Two joints of a small robot arm each have a motor lying across a box; this wall holds it. Datum is the middle of the wall, y up, seen from outside. The motor's shaft is at x = -6.3, y = 0.9 mm. Its body, 22.6 x 12 mm (up to 23 mm long in some batches), is centred on x = -1, y = 0.9 mm and passes outward through the wall. Its ears bear on the inner face, with M2 screws 28 mm apart, at x = -15 and 13 mm. The box's floor and top are 3 mm sheets, ±0.15 mm, with centre planes at y = ±10.5 mm; each has a tab 20 mm long, centred on x = 0, to be glued in. The motor stalls at 0.18 N m. We build 4,000 of these a year, for indoor use, and can't afford tooling.

Everything here lies in one plane, so a laser cuts it whole from 3 mm acrylic and no tool is needed.

The motor's window is 23.2 x 12.4 mm: 0.3 mm of room at each end, which also admits a 23 mm body, and 0.2 mm on each side. The M2 holes are 2.3 mm. At stall each ear screw takes 0.18/0.028 = 6.4 N.

The two slots are 20.15 x 3.2 mm, close on the tabs yet open to the thickest sheet, 3.15 mm. Since the shaft sits 0.9 mm above the middle, only 1.8 mm remains between window and upper slot, against 3.6 mm below. That strip is a weak spot until the glued top backs it.

The outline is 37 x 30 mm with R3 corners. This leaves 2.9 mm beyond each slot, so the slots are closed all round and hold the plates, and 2.35 mm outside the nearer ear hole.

The part in CadQuery (millimetres):

```python
"""Servo wall."""

import cadquery as cq

SHEET = 3
M2_HOLE = 2.3
INSIDE_R = 0.5
PLAY = 0.2  # on each side of a servo in its window
END_ROOM = 0.3  # at each end of it, so that a case of 23 fits too
SERVO_L = 22.6
SERVO_W = 12
SHAFT_OFFSET = 5.3  # from the middle of the body
EAR_PITCH = 28
WINDOW_L, WINDOW_W = SERVO_L + 2 * END_ROOM, SERVO_W + 2 * PLAY
BOX_L, WALL_H, WALL_R, LIP = 37, 30, 3, 3
PLATE_Z = WALL_H / 2 - LIP  # outer faces of top and floor, from the box's middle
TAB_L = 20
SLOT_L, SLOT_W, SLOT_R = TAB_L + 0.15, SHEET + 0.2, 0.1  # close on the tabs, with the corners that the beam leaves
AXIS_X, AXIS_Z = 6.3, 0.9  # the joint's axis, from the middle of a wall
EARS = [(SHAFT_OFFSET + side * EAR_PITCH / 2, 0) for side in (-1, 1)]
WALL_SHAFT = (-AXIS_X, AXIS_Z, 0)  # a servo, on its wall


def servo_seat():
    """Window and screw holes for a micro servo, about its shaft."""
    window = (
        cq.Workplane("XY")
        .moveTo(SHAFT_OFFSET, 0)
        .rect(WINDOW_L, WINDOW_W)
        .extrude(SHEET)
        .edges("|Z")
        .fillet(INSIDE_R)
    )
    holes = cq.Workplane("XY").pushPoints(EARS).circle(M2_HOLE / 2).extrude(SHEET)
    return window.union(holes)


def wall_outline():
    """A box wall with the slots for top and floor."""
    wall = cq.Workplane("XY").rect(BOX_L, WALL_H).extrude(SHEET).edges("|Z").fillet(WALL_R)
    slot_y = PLATE_Z - SHEET / 2
    slots = (
        cq.Workplane("XY")
        .pushPoints([(0, -slot_y), (0, slot_y)])
        .rect(SLOT_L, SLOT_W)
        .extrude(SHEET)
        .edges("|Z")
        .fillet(SLOT_R)
    )
    return wall.cut(slots)


result = wall_outline().cut(servo_seat().translate(WALL_SHAFT))
```
